Each shoulder of the toy carries a pod like a jet engine, which a child tilts by 45°, nose up. Design the pod's left half; both pods use it, so we need 120,000 a year.

Datum: the pod's pivot, x to the tail, y up, z from the pod's seam.

- A bracket carries the pod from below. Its neck is 21.2 mm wide, reaches 3.8 mm from the seam towards the torso and 3.5 mm away from it, and enters at y 9.4 to 12. Its two eyes lie at (±5.5, 17.5), round 7.2 mm screw tubes of the right half. Those tubes reach 3.1 mm past the seam into this half and bring 2.3 × 8 mm screws.
- An intake grille closes the front. It shows 14.2 × 21 mm round y 25.2, and has a flange 1.7 mm thick and 15.4 × 22 mm behind that.
- The torso's top is 8 mm below the pivot and ends 8 mm behind it. About 10 mm ahead of the pivot it steps up to 3 mm below it. The toy's middle plane is 22.3 mm from the seam.

The colour is grey all over, and edges must be blunt.

Two other pieces have to be held, the bracket and the grille, and closing the pod can do both. So this half is a shell that traps them, in grey ABS, injection moulded, with no paint.

- **Screw posts:** 4.4 mm thick at (±5.5, 17.5). Each plugs 1 mm into its tube of the right half, which lines up the halves, and takes the screw. The bracket's eyes are then locked on the tubes.
- **Bottom slot:** 21.4 mm wide and 3.9 mm deep from the seam, which leaves 0.1 mm at each end of the bracket's neck and at its thicker side, so this half fits whichever side faces the torso.
- **Mouth:** half of 14.4 × 21.2 mm. The grille's flange sits behind the front wall, and a rib 1.2 mm thick stands behind the flange.
- **Body:** 52.7 mm long and 11 mm deep from the seam, with 1.6 mm walls and rounded edges. Its underside starts 9.4 mm above the pivot and so passes over the torso's top.

Panel, vents and bands are shallow and lie along the draw.

CAD program (CadQuery, mm):

```python
"""Pod left."""

import math
import cadquery as cq

WALL, EDGE_R, DRAFT, PIN_DRAFT = 1.6, 0.8, 1.0, 0.6
GROOVE, GROOVE_DEEP = 0.7, 0.5  # panel lines
SNUG = 0.1
BEYOND = 40  # a height that is outside every half shell
PILOT_D, PILOT_FLOOR = 1.8, 1.3
POST_D, POST_L = 4.4, 8.5
POD_W, POD_AXIS, POD_FRONT = 11, 25.2, -17.5
POD = [(POD_FRONT, 12.6, 0.5, 0.8), (-10.5, 9.4, 2), (12, 9.8, 2), (15.5, 14, 3), (27, 15, 5), (35.2, 17.4, 1.5, 0.6), (35.2, 33.6, 1.5), (28, 36.6, 8),
       (-11, 39.4, 5), (POD_FRONT, 37.8, 0.5, 0.05)]
POD_FACETS = [[(-11, 10, POD_W), (-11, 38, POD_W), (POD_FRONT, 25, 9)], [(26, 15, POD_W), (26, 35, POD_W), (35, 25, 8.8)]]
POD_PANEL, POD_BANDS = [(-8, 13.6, 1.5), (-7, 33, 1), (-4, 30), (12.6, 28.4, 3), (16.4, 24, 3), (12, 13.6, 2)], (-10.4, 27.6)
POD_VENTS = [([(20.1, 19.5), (22.7, 20.1)], (0.3, 2.5), 4), ([(0.6, 30.8), (4, 30.8)], (0, 1.7), 3)]
POD_MOUTH = (7.2, 10.6)
POD_SCREWS, POD_BOSS = [(-5.5, 17.5), (5.5, 17.5)], POD_W - 0.4
BRACKET_W = 3.8
BRACKET_TOP = 10.6
BRACKET_NECK = (9.4, 12)
SECTIONS = 16  # steps of the lofted rounding


def slope(angle):
    return math.tan(math.radians(angle))


def corners(shape, z, depths, least=0.0):
    """The outline's corners at height z, each edge moved in by its depth: where each rounding starts, the sharp corner, and where it ends.
    Radii up to least are left off."""
    points = [cq.Vector(c[0], c[1], z) for c in shape]
    hand = math.copysign(1, sum(a.x * b.y - b.x * a.y for a, b in zip(points, points[1:] + points[:1])))
    ways = [(b - a).normalized() for a, b in zip(points, points[1:] + points[:1])]
    turns = [ways[k - 1].cross(way).z * hand for k, way in enumerate(ways)]
    moved = [p + (ways[k] * depths[k - 1] - ways[k - 1] * depths[k]) * (1 / turns[k]) for k, p in enumerate(points)]
    lengths = [(b - a).Length for a, b in zip(moved, moved[1:] + moved[:1])]
    ring = []
    for k, p in enumerate(moved):
        radius, half = shape[k][2] if len(shape[k]) > 2 else EDGE_R, ways[k - 1].getAngle(ways[k]) / 2
        radius = max(radius - math.copysign(1, turns[k]) * min(depths[k - 1], depths[k]), min(radius, 0.25)) if radius > least else 0
        reach = min(radius * math.tan(half), 0.48 * lengths[k - 1], 0.48 * lengths[k])
        ring.append((p - ways[k - 1] * reach, p, p + ways[k] * reach, half))
    return ring


def outline(ring):
    edges = []
    for (a, p, b, half), following in zip(ring, ring[1:] + ring[:1]):
        if a != b:
            middle = p + (a + b - p * 2).normalized() * ((a - p).Length * math.tan(half / 2))
            edges.append(cq.Edge.makeThreePointArc(a, middle, b))
        edges.append(cq.Edge.makeLine(b, following[0]))
    return cq.Wire.assembleEdges(edges)


def rounding(knee, sharp, top):
    """The solid that rounds over from the ring at the knee to the one at the top; sharp is the edge that it replaces."""
    sections = []
    for step in range(SECTIONS + 1):
        angle = math.pi / 2 * step / SECTIONS
        down, across = 1 - math.sin(angle), 1 - math.cos(angle)
        sections.append(outline([
            (*(s + (u - s) * down + (v - s) * across for u, s, v in zip(first[:3], middle[:3], last[:3])), first[3])
            for first, middle, last in zip(knee, sharp, top)
        ]))
    return cq.Workplane(obj=cq.Solid.makeLoft(sections))


def pad(shape, high, bevel=None, wall=0.0, base=0.0, draft=DRAFT, facets=()):
    """The outline raised from base to high with draft.
    bevel: (across, down) of the rounded top edge; facets: planes through three points that slice the top; wall gives the room inside it."""
    shares, flush = [c[3] if len(c) > 3 else 1 for c in shape], [0] * len(shape)
    start = max(range(len(shape)), key=lambda k: shape[k][2])  # the sections begin at the widest rounding

    def ring(z, extra):
        found = corners(shape, z, [wall + abs(z - base) * slope(draft) + e for e in extra], wall + 0.3 if wall > 0 else 0)
        return found[start:] + found[:start]

    knee = ring(high - (bevel[1] if bevel else wall), flush)
    body = cq.Workplane(obj=cq.Solid.makeLoft([outline(ring(base, flush)), outline(knee)], True))
    if bevel:
        top = ring(high - wall, [(bevel[0] - wall) * max(s, 0.1) for s in shares])
        body = body.union(rounding(knee, ring(high - wall, flush), top), clean=False, tol=1e-4)
    for a, b, c in facets:
        a, b, c = cq.Vector(*a), cq.Vector(*b), cq.Vector(*c)
        normal = (b - a).cross(c - a).normalized()
        normal = normal * math.copysign(1, normal.z)
        above = cq.Workplane(cq.Plane(origin=a - normal * wall, normal=normal)).rect(200, 200).extrude(50)
        body = body.cut(above, clean=False)
    return body


def turned(at, profile):
    """A profile of (radius, z) turned about z."""
    return cq.Workplane("XZ").polyline(profile).close().revolve(360, (0, 0, 0), (0, 1, 0)).translate((*at, 0))


def peg(at, d, tip, root, lead):
    """A post of diameter d at its tip, with draft towards its root and a lead-in at the tip."""
    way, wide = math.copysign(1, root - tip), d / 2 + abs(root - tip) * slope(PIN_DRAFT)
    return turned(at, [(0, tip), (d / 2 - lead, tip), (d / 2, tip + way * lead), (wide, root), (0, root)])


def box(x0, x1, y0, y1, radius=0):
    return [(x0, y0, radius), (x1, y0, radius), (x1, y1, radius), (x0, y1, radius)]


def prism(shape, low, high):
    """The outline extruded without draft."""
    wire = outline(corners(shape, low, [0] * len(shape)))
    return cq.Workplane(obj=cq.Solid.extrudeLinear(wire, [], cq.Vector(0, 0, high - low)))


def rib(shape, tip, root):
    """A rib, or a blade of the mould, with the given outline at its tip and draft towards its root."""
    return pad(shape, root, base=tip, draft=-PIN_DRAFT)


def stroke(path, width=GROOVE):
    """The outline of a band along a line."""
    points = [cq.Vector(p[0], p[1], 0) for p in path]
    ways = [(b - a).normalized() for a, b in zip(points, points[1:])]
    sides = [cq.Vector(-(u + v).y, (u + v).x, 0) * (width / 2 / (1 + u.dot(v))) for u, v in zip(ways[:1] + ways, ways + ways[-1:])]
    return [(p.x, p.y, 0) for p in [*(p + s for p, s in zip(points, sides)), *(p - s for p, s in zip(points[::-1], sides[::-1]))]]


def grooves(paths, face, width=GROOVE):
    """Panel lines in a flat face at that height."""
    return [prism(stroke(path, width), face - GROOVE_DEEP, face + 2) for path in paths]


def scored(shapes, floor):
    """Recesses down to a second skin, which run on over the seam."""
    return [rib(shape, -1, 30).cut(floor, clean=False) for shape in shapes]


def row(path, step, count):
    """A linear pattern of a line or an outline."""
    return [[(x + k * step[0], y + k * step[1], *rest) for x, y, *rest in path] for k in range(count)]


def seam_level(high):
    """Height over the seam at which a screw post ends, under a wall of that height."""
    return high - POST_L


def pilot(at, mouth, end):
    """The hole in which a screw forms its thread, with a lead-in at its mouth."""
    way, taper = math.copysign(1, end - mouth), abs(end - mouth) * slope(PIN_DRAFT) / 2
    wide = PILOT_D / 2 + taper
    return turned(at, [(0, mouth - way), (wide + 0.3, mouth - way), (wide + 0.3, mouth), (wide, mouth + 0.3 * way), (PILOT_D / 2 - taper, end), (0, end)])


def pod_form(wall):
    return pad(POD, POD_W, (3, 3), wall, facets=POD_FACETS)


def pod_skin():
    """With its sunk panel, vents and two bands."""
    skin = pod_form(0)
    lowered = [prism(POD_PANEL, POD_W - GROOVE_DEEP, 20), *grooves([path for vents in POD_VENTS for path in row(*vents)], POD_W, 0.8)]
    for recess in lowered + scored([stroke([(x, 6), (x, 43)]) for x in POD_BANDS], pod_form(0.4)):
        skin = skin.cut(recess, clean=False)
    return skin


columns = [peg(at, POST_D, seam_level(POD_BOSS), BEYOND, 0.3) for at in POD_SCREWS]
holes = [pilot(at, seam_level(POD_BOSS), POD_BOSS - PILOT_FLOOR) for at in POD_SCREWS]
columns.append(rib(box(POD_FRONT + 3.75, POD_FRONT + 4.95, POD_AXIS - 5, POD_AXIS + 5), 5.6, 20))  # behind the nose
mouth = rib(box(POD_FRONT - 1, POD_FRONT + 2.4, POD_AXIS - POD_MOUTH[1], POD_AXIS + POD_MOUTH[1]), POD_MOUTH[0], -1)
slot = rib(box(-BRACKET_TOP - SNUG, BRACKET_TOP + SNUG, 7, BRACKET_NECK[1] + 0.4), BRACKET_W + SNUG, -1)

# the room inside, with the columns left standing in it
room = pod_form(WALL)
for column in columns:
    room = room.cut(column, clean=False)

pod = pod_skin().cut(room, clean=False)
for tool in [mouth, slot, *holes]:
    pod = pod.cut(tool, clean=False)

result = pod
```
